- Last gear of a small robot's wheel drive; it turns the wheel shaft at 50 rpm.
- Datum: Z along the shaft, outward from the robot's middle, mm.
- Driven by a PA6 pinion: 14 teeth, module 0.7, 20°, profile shift +0.2, centre distance 16.1, teeth from Z 50.2 to 56.1.
- Shaft: steel, with a knurled seat of 5 mm from Z 50.6 to an 8 mm collar at Z 55.8. The gear must not slip on it.
- On the pinion's axis, a gear 23 mm across ends at Z 50.2 and overlaps this one.
- A child who twists the wheel puts 0.4 N m through it.
- Greased, in a closed case.
- 20,000 a year.

The centre distance leaves 2 × 16.1 / 0.7 - 14 = 32 teeth, with a shift of -0.2 to match the pinion's. Acetal runs well on the PA6 pinion, and moulding gives finished teeth.

The child's twist sets the face width. It puts 0.4 / 0.0112 = 36 N on a tooth. A face 5 mm wide, nearly the whole length of the seat, brings that to 36 / (5 × 0.7 × 0.34) = 30 MPa, and the roots have 0.21 mm fillets. The inner face lies 0.6 mm from the gear beside it.

A solid disc 5 mm thick would shrink unevenly and pull the teeth out of round. So the wheel is thinned to a 1.8 mm web between a 2.1 mm hub wall and a rim 2.1 mm deep under the teeth. The bore is 4.8 mm, and presses onto the knurl, where the child's twist puts 0.4 / 0.0025 = 160 N on the crests. In a bore of 4.96 mm they would bite only 0.02 mm deep, which the tolerances of a moulded bore and a knurl can use up, and the gear could slip. At 4.8 mm they bite 0.1 mm, and some 30 of them, 5 mm long, press on the acetal with 160 / (30 × 5 × 0.1) = 11 MPa; it yields at about 65. Backlash of 0.08 mm is taken off these teeth.

The model, in CadQuery:

```python
"""Output gear."""

import math
import cadquery as cq

TEETH = ((10, 33), (10, 40), (11, 37), (14, 32))  # pinion and wheel of each stage: 101.5 to 1
MODULES, SHIFTS = (0.5, 0.5, 0.6, 0.7), (0.4, 0.4, 0.35, 0.2)  # the last stages bear a hand that turns the wheel against its motor
BACKLASH, ROOT_FILLET, WEB = 0.08, 0.3, 1.8  # the fillet in modules
PLANES = ((41, 43), (43.6, 46.1), (46.7, 50.2), (50.8, 55.8))  # faces of each stage's wheel
SEAT = 5
PRESS = 0.2  # of the bore on the shaft's knurl, whose crests bite half of it deep


def tan(angle):
    return math.tan(math.radians(angle))


def cos(angle):
    return math.cos(math.radians(angle))


def polar(radius, angle, centre=(0, 0)):
    return centre[0] + radius * cos(angle), centre[1] + radius * cos(angle - 90)


PINION, WHEEL = 0, 1


def gear_radii(stage, which):
    """Root, pitch and tip radius of a stage's pinion or wheel; the wheel's shift undoes the pinion's."""
    module, shift = MODULES[stage], SHIFTS[stage] * (1 - 2 * which)
    pitch = module * TEETH[stage][which] / 2
    return pitch + module * (shift - 1.25), pitch, pitch + module * (shift + 1)


def toothed(stage, which, low):
    """The outline, at height low, of an involute gear of 20 degrees with filleted roots, and a tooth on +X. The backlash comes off the wheel."""
    teeth, module, (root, pitch, tip) = TEETH[stage][which], MODULES[stage], gear_radii(stage, which)
    base, blend = pitch * cos(20), ROOT_FILLET * module
    thickness = module * math.pi / 2 + 2 * (tip - pitch - module) * tan(20) - BACKLASH * which

    def half(radius):
        roll = math.acos(min(base / radius, 1))
        return math.degrees(thickness / (2 * pitch) + tan(20) - math.radians(20) - math.tan(roll) + roll)

    foot, heel = math.sqrt(root * (root + 2 * blend)), half(base) + math.degrees(math.asin(blend / (root + blend)))
    middle = base + 0.4 * (tip - base)
    bisector = (heel + half(base)) / 2 - 135  # from the fillet's centre to the middle of its arc

    gear = cq.Workplane("XY", origin=(0, 0, low)).moveTo(*polar(root, heel - 360 / teeth))
    for k in range(teeth):
        turn = 360 * k / teeth
        gear = (
            gear.lineTo(*polar(root, turn - heel))
            .threePointArc(
                polar(blend, turn - bisector, polar(root + blend, turn - heel)),
                polar(foot, turn - half(base)),
            )
            .lineTo(*polar(base, turn - half(base)))
            .threePointArc(polar(middle, turn - half(middle)), polar(tip, turn - half(tip)))
            .lineTo(*polar(tip, turn + half(tip)))
            .threePointArc(polar(middle, turn + half(middle)), polar(base, turn + half(base)))
            .lineTo(*polar(foot, turn + half(base)))
            .threePointArc(
                polar(blend, turn + bisector, polar(root + blend, turn + heel)),
                polar(root, turn + heel),
            )
        )
    return gear.close()


def web_ring(stage):
    """Between these radii a wheel is thinned to its web: outside its hub or pinion, and inside the rim under its teeth."""
    hub = SEAT / 2 + 2 if stage == 3 else gear_radii(stage + 1, PINION)[2] + 0.5
    return hub, gear_radii(stage, WHEEL)[0] - 3 * MODULES[stage]


def gear_wheel(stage):
    (low, high), (hub, rim) = PLANES[stage], web_ring(stage)
    wheel = toothed(stage, WHEEL, low).extrude(high - low)
    for z in (low, high) if stage else ():  # the first is thin enough as it is
        ring = cq.Workplane("XY", origin=(0, 0, z)).circle(rim).circle(hub)
        wheel = wheel.cut(ring.extrude((high - low - WEB) / 2, both=True))
    return wheel


bore = cq.Workplane("XY").circle((SEAT - PRESS) / 2).extrude(PLANES[3][1])

result = gear_wheel(3).cut(bore)
```
